- Turns a robot's door shaft from a motor-driven link, and tells two end switches where the door is.
- Datum: shaft axis and top of the roof plate, mm.
- Shaft: a 10 mm steel journal, standing 18 above the plate, with a 5 mm cross hole 10.4 above the plate. Seen from above with the door shut, the link's pin stands 104° anticlockwise from this hole.
- Link: its pin is a shoulder screw with 8 mm of M4 thread, 38 from the axis. The link's bush runs on a face 15.2 above the plate.
- Switches: rollers 3.2 wide, centred 8.2 above the plate. They must be pressed by something round that reaches 46 from the axis, at both ends of a 100° swing.
- Link force: up to 300 N near the shut position.
- The door's angle must be repeatable after repair, and the switches must follow the door even if somebody pushes it.
- Dry space under a cover; 200 a year.

One piece does both jobs if the end that holds the link's pin is also the cam. A nose of 8 mm radius round the pin, 38 mm out, reaches the 46 mm that the rollers need.

Height decides the stock. The top face lies 15.2 mm above the roof. Plate of 9.53 mm reaches down to 5.6 mm, which covers the rollers' whole width. It also gives the M4 hole more depth than the screw's 8 mm of thread. Strength is no issue: 300 N × 38 mm is 11.4 N m, which makes about 24 MPa in the hub where bore and cross hole weaken it.

The material is 6061-T6, laser cut, with a reamed 10 mm bore in a 26 mm hub. A 5 mm cross pin fixes the lever to the shaft, so it returns to the same place after repair and always moves with the door. A 0.5 mm chamfer under the bore helps it onto the journal from above. The lever must go on with this chamfer down and its nose toward the link: the pin also enters with the lever upside down, 28° out, or half a turn round.

CAD program (build123d, mm):

```python
"""Door lever. Its nose works the end switches.

The origin is on the shaft's axis at the lever's underside, 5.6 above the roof plate; the arm points along +x.
"""

import math
from build123d import *

SLAB = 9.53
LENGTH = 550
NECK_HUB = 13
TOP_JOURNAL = 10
CROSS_PIN = 5
LEVER_NOSE = 8
LEVER = 38
LEVER_SHUT = 104


def holes(d, places, on=Location()):
    with Locations(on), Locations(*places):
        Cylinder(d / 2, 2 * LENGTH, mode=Mode.SUBTRACT)


EDGE = 0.5  # lead-in chamfer


def arm(hub, radius):
    """The outline of a lever from its hub to its nose."""
    with BuildSketch() as outline:
        side = math.asin((hub - LEVER_NOSE) / radius)
        Polygon(*[(x + r * math.sin(side), k * r * math.cos(side)) for x, r, k in ((0, hub, -1), (radius, LEVER_NOSE, -1), (radius, LEVER_NOSE, 1), (0, hub, 1))], align=None)
        Circle(hub)
        with Locations((radius, 0)):
            Circle(LEVER_NOSE)
    return outline.sketch


def pinned_arm(radius, bore, shut):
    """An arm on the door's shaft; seen from above, its cross hole is turned clockwise from the arm by the angle shut."""
    with BuildPart() as lever:
        extrude(arm(NECK_HUB, radius), amount=SLAB, dir=(0, 0, 1))
        with Locations(Rot(180, 0, 0)):
            CounterSinkHole(bore / 2, bore / 2 + EDGE, counter_sink_angle=90)
        holes(CROSS_PIN, [(0, SLAB / 2)], Rot(0, 0, -shut) * Plane.YZ.location)
    return lever.part


with BuildPart() as lever:
    add(pinned_arm(LEVER, TOP_JOURNAL, LEVER_SHUT))
    holes(4, [(LEVER, 0)])

result = lever.part
```
